Interrupters in a switchgear cabinet stand on steel shelf rails and are exchanged on site. Their M10 fixings are turned from above, and nobody can hold a nut below. Design what they screw into. Measure y from the rail's middle and depth from its top face (mm).
- Rail: top flange 4 thick and 47 wide, flat from 8 to 47 behind the rail's upright face. The fixings lie 26 behind that face.
- Fixings: at y ±215, ±394.6 and ±824.6, through 11 mm holes.
- Front rails take bolts that reach to depth 16. Rear rails take shouldered studs that reach to 13.5.
- Posts limit the length to y ±899.
- The joints take the jolts of a spring-driven switch and must survive repeated undoing.
- Sheltered from rain, -30 to 40 °C.
- 600 a year.

In the rail's own 4 mm flange an M10 thread would have fewer than three turns. This part adds the missing depth under the flange and holds still while the bolt is turned.

One bar for all six fixings is simpler than six loose nuts: it sets their spacing by itself and can't turn. It is sawn from S235 flat bar, 25 x 12 mm, drilled and tapped M10, then tacked under the rail and painted with it.

At 12 mm thick it ends 16 mm below the rail's top, just where the front bolts end, so they use every turn. The rear studs get 13.5 - 4 = 9.5 mm.

The 25 mm width leaves 7.5 mm of steel beside each thread. Centred on the fixings, the bar lies from 13.5 to 38.5 mm behind the upright face, all on the flat of the flange. It runs 20 mm past the outer holes, 1,689 mm in all, and stays well inside the posts.

The part in FreeCAD (millimetres):

```python
"""Nut bar. Under a shelf rail, it gives the interrupters' bolts a full thread.

Its top lies on z = 0, 4 below the rail's top face; x = 0 is the line of the fixings, 26 behind the rail's upright face.
"""

import FreeCAD as App
import Part
from FreeCAD import Vector

WAY_PITCH = 609.6
BAYS = (-WAY_PITCH, 0, WAY_PITCH)
PAN_BOLT_Y = 215
SHELF_BOLTS, NUT_BAR_W, NUT_BAR_T = [y + s * PAN_BOLT_Y for y in BAYS for s in (-1, 1)], 25, 12

length = 2 * SHELF_BOLTS[-1] + 40
bar = Part.makeBox(NUT_BAR_W, length, NUT_BAR_T, Vector(-NUT_BAR_W / 2, -length / 2, -NUT_BAR_T))
holes = [Part.makeCylinder(10 / 2, NUT_BAR_T, Vector(0, y, -NUT_BAR_T)) for y in SHELF_BOLTS]

result = bar.cut(holes)
Part.show(result)
```
